- Front shell of a small humanoid's trunk. It covers the battery, stops it shifting, and gives the robot a chest.
- Datum: front face of the trunk's front plate; x across, y up from shoulder level, z forward, mm.
- The plate spans x ±43.5 above y = −19.5 and ±31 below −25.5, from y = 15.5 to −56.7. M2 threads behind its clearance holes are at (±29.5, 10.5) and (0, −49.8).
- Battery, 120 g: y −36.5 to 8. A rear row of cells is 53 wide; the front row is 42.5 wide and ends at z = 20. Two ledges below bear its weight.
- The battery's lead leaves downward and back through the plate at (0, −41.3).
- Arms turn outside x = ±48.
- The robot may fall on its face and must lie on it.
- 1,500 a year, opened with a screwdriver.

The battery sets the depth and its stepped rows suggest the form: a breast that narrows forward, between lower flanks, above a slim belly. Flat facets leaning inward give that look and also release from a mould. I choose ABS with a 1.3 mm wall, moulded and parted at the rim.

Three hollow posts reach down to the plate and carry the cover. Their floors are 1.3 mm thick, so a short M2 screw reaches the threads, and its head sits deep in a well with a raised rim. Beside the shoulders the shell's edge stands about 2 mm outside the plate, still clear of the arms.

Inside, two ribs stop the battery moving forward, up or down, and two more hold its ends, all with about 0.4 mm of play. The front pair has 3 mm lead-ins, so the cover finds the battery as it closes. A shallow panel is sunk into each flank.

A visible shell wants thin ribs: at 1.4 mm, thicker than the 1.3 mm wall they meet, they would leave sink marks on breast and flanks. So all four are 0.8 mm at the root, 0.6 of the wall, with 0.25° of draft a side. That leaves 0.6 mm at the deepest tips, and their slots in the mould are polished along the draw. The panels, where only 0.9 mm of wall is left, start at x = ±29, 1.3 mm outside the end pair.

The end pair is limber: after the 0.4 mm of play, the battery's 1.2 N alone would bend a rib by some 0.6 mm. So with the robot on its side, and in any harder knock, the shell shares the load: the rear cells' upper ends meet a screw post after about 0.5 mm, and the front cells' lower ends meet the facet under the breast's side after about 0.8 mm.

The part in build123d (millimetres):

```python
"""Chest cover."""

import math
from build123d import *

CLEAR_2 = 2.4
DRAFT = 1.0
FINE_DRAFT = 0.6
CORNER_HOLES = [(x, 10.5) for x in (-29.5, 29.5)]
BELLY_HOLE = (0.0, -49.8)
COVER_WALL, COVER_FLOOR = 1.3, 1.3
COVER_RIB, COVER_RIB_DRAFT = 0.8, 0.25  # 0.6 of the wall, so that no sink marks show
DECK = ([(-8, 18.6), (3, 18.2), (7, 14.5), (7, -27), (-8, -39)], [(46.2, -8), (45.7, 3.6), (42, 7.7)])
BULGE = ([(-8, 6.6), (16, 5), (19, 2.5), (19, -26), (-8, -39.5)], [(40.6, -8), (39.6, 16), (35.8, 19.8)])
BREAST = ([(-8, 19.8), (8, 19.2), (14.5, 16), (28.5, 1), (28.5, -29), (16.5, -44), (-8, -46)], [(35.5, -8), (19.4, 29.5)])
BELLY = ([(-8, -30), (15.5, -31), (15.5, -59), (13.5, -61), (-8, -61.6)], [(29.5, -8), (28.5, 8), (8, 16.3)])
BELLY_STRIP = ([(-8, -38), (16.5, -38.5), (16.5, -58.5), (14.5, -60.5), (-8, -61.1)], [(9.5, -8), (8.5, 17.5)])
BREAST_FACETS = [((22, -30.5, 27.5), (16.5, -44, 16.5), (34.5, -35, 0)), ((27, 19, 0), (22, 16, 14), (21.5, 3.5, 26))]  # three points of the facet under and above each side
CELL_R, CELL_PITCH, PACK_L, PACK_Z, PACK_PLAY = 5.35, 10.6, 44.5, -36.5, 0.4  # nine flat-top AAA cells (IEC HR11/45) in two rows, with their tabs and sleeve
PACK_LEAD_IN = 3.0
CELL_ROWS = (CELL_R + 0.1, CELL_R + 0.1 + CELL_PITCH * math.cos(math.radians(30)))


def at_z(z):
    return Plane.XY.offset(z)


def outline(*corners):
    """A face through corners (u, v) or (u, v, radius)."""
    turn = sum(a[0] * b[1] - a[1] * b[0] for a, b in zip(corners, corners[1:] + corners[:1]))
    face = Face(Wire.make_polygon([c[:2] for c in (corners if turn > 0 else corners[::-1])]))
    for u, v, *radius in corners:
        if radius:
            face = face.fillet_2d(radius[0], [face.vertices().sort_by_distance((u, v, 0))[0]])
    return face


def across(*half):
    """Half an outline and its image across u = 0."""
    return (*half, *((-u, *rest) for u, *rest in half[::-1]))


def peg(places, diameter, start, end, draft=FINE_DRAFT, mode=Mode.ADD):
    """Round bosses or cored holes along z, of that diameter at start and narrowing toward end."""
    length = abs(end - start)
    with Locations(*(Pos(x, y, start) * Rot(X=180 * (end < start)) for x, y in places)):
        if draft:
            Cone(diameter / 2, diameter / 2 - length * math.tan(math.radians(draft)), length, align=(Align.CENTER, Align.CENTER, Align.MIN), mode=mode)
        else:
            Cylinder(diameter / 2, length, align=(Align.CENTER, Align.CENTER, Align.MIN), mode=mode)


def bore(places, diameter, start, end, draft=0.0):
    peg(places, diameter, start, end, draft, Mode.SUBTRACT)


def chest_block(views, inset=0.0):
    """One faceted block of the chest cover, or what lies inset within it."""
    side, plan = views
    with BuildPart() as block:
        with BuildSketch(Plane.ZY):
            add(outline(*side))
        extrude(amount=60, both=True)
        with BuildSketch(Plane.XZ):
            add(outline(*across(*plan)))
        extrude(amount=80, both=True, mode=Mode.INTERSECT)
        if views is BREAST:
            for way, facet in ((way, facet) for way in (1, -1) for facet in BREAST_FACETS):
                a, b, c = (Vector(way * x, y, z) for x, y, z in facet)
                normal = (b - a).cross(c - a)
                split(bisect_by=Plane(a, z_dir=normal * normal.X * way), keep=Keep.BOTTOM)
        if inset:
            offset(amount=-inset, kind=Kind.INTERSECTION)
        else:
            fillet([e for e in block.edges() if e.center().Z > -7], 1.0)
    return block.part


def chest_room(inset):
    return [chest_block(views, inset) for views in (DECK, BULGE, BREAST, BELLY, BELLY_STRIP)]


CHEST_HOLES = [*CORNER_HOLES, BELLY_HOLE]

with BuildPart() as cover:
    add(chest_room(0))
    peg(CORNER_HOLES, 8.4, DECK[0][2][0] - 0.5, DECK[0][2][0] + 1, 10)  # raised rims round the screws
    peg([BELLY_HOLE], 8.4, BELLY_STRIP[0][1][0] - 0.5, BELLY_STRIP[0][1][0] + 0.6, 10)
    with BuildPart(mode=Mode.SUBTRACT):
        add(chest_room(COVER_WALL))
        # two ribs hold the battery
        pack_front, low, high = CELL_ROWS[1] + CELL_R + PACK_PLAY, PACK_Z - PACK_PLAY, PACK_Z + PACK_L + PACK_PLAY
        with BuildSketch(at_z(30)):
            with Locations((-9, -12.5), (9, -12.5)):
                Rectangle(COVER_RIB, 65)
        ribs = extrude(amount=-24, taper=COVER_RIB_DRAFT, mode=Mode.PRIVATE)
        mouth, flare = 6 + 1.5 * PACK_LEAD_IN, PACK_LEAD_IN + 0.2
        nest = extrude(Plane.ZY * outline((0, low - flare), (6, low - flare), (mouth, low - 0.2), (pack_front, low), (pack_front, high), (mouth, high + 0.2), (6, high + flare), (0, high + flare)),
                       amount=20, both=True, mode=Mode.PRIVATE)
        add(ribs - nest, mode=Mode.SUBTRACT)
        with BuildSketch(at_z(20)):  # and two its ends
            with GridLocations(2 * (2 * CELL_PITCH + CELL_R + PACK_PLAY + 0.35), 0, 2, 1):
                with Locations((0, PACK_Z + PACK_L / 2)):
                    Rectangle(COVER_RIB, 16)
        extrude(amount=-18, taper=COVER_RIB_DRAFT, mode=Mode.SUBTRACT)
        peg(CHEST_HOLES, 8, 17, 0, DRAFT, Mode.SUBTRACT)
    split(bisect_by=Plane.XY)
    with BuildSketch(at_z(BULGE[0][2][0])):  # sunken panel on each side, clear of the end ribs
        with Locations((-31.5, -12), (31.5, -12)):
            RectangleRounded(5, 21, 1)
    extrude(amount=-0.4, taper=30, mode=Mode.SUBTRACT)
    bore(CHEST_HOLES, 5.3, 20, COVER_FLOOR, DRAFT)
    bore(CHEST_HOLES, CLEAR_2, 0, COVER_FLOOR)

result = cover.part
```
